The front wall of a robot's sealed control box carries its power switch, fuses, sockets and aerial. The box is folded from 2 mm aluminium, 270 mm wide, with 4 mm outside bend radii. Its lid flange starts 148 mm above the underside and overhangs the wall by 18 mm. The wall closes the box's end for good, and the joint must be watertight.

To be fitted, each with an O-ring round its neck that seals on the wall:
- battery isolator: 22 mm neck, 48 mm handle that turns, body behind 52 mm across and 34 deep;
- charge and payload sockets: 21 mm necks, 30 mm rims;
- two fuse holders: 12 mm necks, 21 mm heads, 36 mm deep behind;
- aerial: 6.35 mm neck, 14 mm base.

Parts on the box's floor reach 35 mm above the underside close to the wall, and 58 mm from 45 mm back. Leave room for gloved fingers. Rain and spray; 100 a year.

The wall is 2 mm sheet in 5052, the same thickness as the box, so the weld heats both sides alike. It spans the full 270 x 148 mm end, and its lower corners are rounded to 4 mm to follow the fold.

The isolator's body is the bulkiest thing behind the wall. With its axis 105 mm up, it stays 21 mm above the tallest parts on the floor. Both sockets and the aerial share that height. The fuses go 40 mm lower, where their slim bodies still pass 24 mm above the parts beneath.

Sideways, the holes are spaced so that at least 15 mm remains between any two rims, heads or the swinging handle. That leaves room to grip a cap.

Holes are only 0.15 to 0.3 mm over each neck, which keeps the O-rings centred on flat metal. The laser cuts them all with the outline.

The part in FreeCAD (millimetres):

```python
"""Switch wall, drawn lying on its outer face, which is on z = 0; its lower edge, level with the box's underside, is on y = 0.

Heights named Z are measured from the ground, and BEAM_TOP is the height of the box's underside.
"""

import FreeCAD as App
import Part
from FreeCAD import Vector

BAND_IN = 16
TREAD_OUT = 24
ROAD_D = 140
ROAD_Z = TREAD_OUT + BAND_IN + ROAD_D / 2
SIDE_TUBE = (40, 60, 4)
BEAM_TOP = ROAD_Z + SIDE_TUBE[1] / 2
SHEET_T, SHEET_R = 2, 2
BOX_W = 270
BOX_H = 150
BOX_WALL_H = BOX_H - SHEET_T
PANEL_Z, PAYLOAD_X, ISOLATOR_X, CHARGE_X, AERIAL_X = 245, -55, 30, 85, -92
BOARD_FUSE_X, CHARGE_FUSE_X, PANEL_FUSE_Z = -15, 72, 205
PANEL_HOLE, AERIAL_HOLE, SMALL_NECK, NECK_PLAY = 22.3, 6.5, 12, 0.2
CONNECTORS = {"Charge": (21, 2, 3, 30), "Payload": (21, 4, 3, 30)}
SOCKET_PLACES = {  # x from the middle of their walls, and z from the ground
    "Charge": [(CHARGE_X, PANEL_Z)], "Payload": [(PAYLOAD_X, PANEL_Z)]}
CAPPED = ("Charge", "Payload")  # in the switch wall
PANEL_HOLES = []
for use in CAPPED:
    for x, z in SOCKET_PLACES[use]:
        PANEL_HOLES.append((x, z, CONNECTORS[use][0] + NECK_PLAY))
PANEL_HOLES += [(ISOLATOR_X, PANEL_Z, PANEL_HOLE), (AERIAL_X, PANEL_Z, AERIAL_HOLE)]
PANEL_HOLES += [(x, PANEL_FUSE_Z, SMALL_NECK + NECK_PLAY) for x in (BOARD_FUSE_X, CHARGE_FUSE_X)]

wall = Part.makeBox(BOX_W, BOX_WALL_H, SHEET_T, Vector(-BOX_W / 2, 0, 0))
lower_corners = [e for e in wall.Edges if e.BoundBox.ZLength > SHEET_T / 2 and e.CenterOfMass.y < BOX_WALL_H / 2
                 and abs(e.CenterOfMass.z - SHEET_T / 2) < 0.01]
wall = wall.makeFillet(SHEET_R + SHEET_T, lower_corners)
for x, z, d in PANEL_HOLES:
    wall = wall.cut(Part.makeCylinder(d / 2, SHEET_T + 2, Vector(x, z - BEAM_TOP, -1)))

result = wall
Part.show(result)
```
